- Insulates a 400 V terminal stem from the underside of a transformer's steel cover, and passes the pull that clamps the terminal to it.
- Heights count from the cover's top face. The cover is 6 mm thick, with a 56 mm hole. A pressboard washer, 53 mm bore and 74 mm outside, lies under it down to −8.
- From above, an insulator's spigot, 52 mm across, reaches down to −20.
- The stem is 24 mm thick. Its 44 mm collar presses up through 2 mm of pressboard on this part's lower face, at −34.
- A key across the collar, 8 mm wide, reaches up to −30. It must be kept from turning.
- Load: about 8 kN of clamping (estimate, to be tested), and up to 0.2 × 8 kN × 24 mm = 38 N m while the nut is tightened.
- Surroundings: mineral oil, −25 to 100 °C.
- 1,500 a year, three per transformer.

The stem has to stay insulated while the part carries 8 kN in hot oil. Porcelain does both without creeping. Socket and slot both open along the axis, so the cup is pressed complete, then glazed and fired. The pressboard on both faces evens out the fired surface, so neither is ground.

The socket is 56 mm wide and 15 deep. Its wall laps the spigot by 12 mm, so no straight path leads from the stem to the edge of the cover's hole. The spigot's end stays 3 mm off the floor.

The 9 mm wall gives a rim with a flat area of 1,608 mm²: 8,000 / 1,608 = 5 MPa. That is pressure only, and porcelain breaks in tension. The collar pushes up at a mean radius of 17.25 mm and the rim holds at 32, so the cup bends: 8,000 × 14.75 / π = 37,600 N mm. Cut along the slot, its section modulus is about 1,655 mm³, which puts 37,600 / 1,655 = 23 MPa of tension in the rim. Pressed electrical porcelain breaks in bending at about 40 MPa, 1.7 times as much.

Fired sizes stray by up to 3%. The 25 mm bore can shrink to 24.3 and still pass the stem. The slot is 9 mm wide and 5 deep, so the key enters by 4 mm and never bottoms. Above the slot, 6 of the floor's 11 mm remain.

CAD program (build123d, mm):

```python
"""LV cup. The inner porcelain, drawn up against the cover; its slot keys the stem.

Z counts up from the cup's lower face, which lies 34 below the cover's top face.
"""

from build123d import *

LV = dict(stem=24, pitch=2, hole=56, r=43, neck=27, high=60, cap=23, nut=12, washer=4, top=160, foot=-83, seal=38, stop=64, collar=44)  # tank hole 1/1250
LV_CUP_H = 26
LV_CUP_WALL = 9
LV_CUP_FLOOR = 11
SLOT_W = 9
LV_SLOT_H = 5
ON_BASE = (Align.CENTER, Align.CENTER, Align.MIN)


def outline(points, plane=Plane.XY):
    """A closed outline; a third number rounds that corner."""
    with BuildSketch(plane) as sketch:
        Polygon(*[p[:2] for p in points], align=None)
        for u, v, radius in (p for p in points if len(p) == 3):
            fillet(sketch.vertices().sort_by_distance((u, v, 0))[0], radius)
    return sketch.sketch


def turned(points):
    """A body of revolution about z from its half section (r, z)."""
    with BuildPart() as body:
        revolve(outline(points, Plane.XZ), Axis.Z)
    return body.part


size = LV

bore, socket = size["stem"] / 2 + 0.5, size["hole"] / 2
r = socket + LV_CUP_WALL
with BuildPart() as cup:
    add(turned([(bore, 0), (r, 0, 4), (r, LV_CUP_H, 1), (socket, LV_CUP_H), (socket, LV_CUP_FLOOR, 1), (bore, LV_CUP_FLOOR)]))
    Box(3 * r, SLOT_W, LV_SLOT_H, align=ON_BASE, mode=Mode.SUBTRACT)

result = cup.part
```
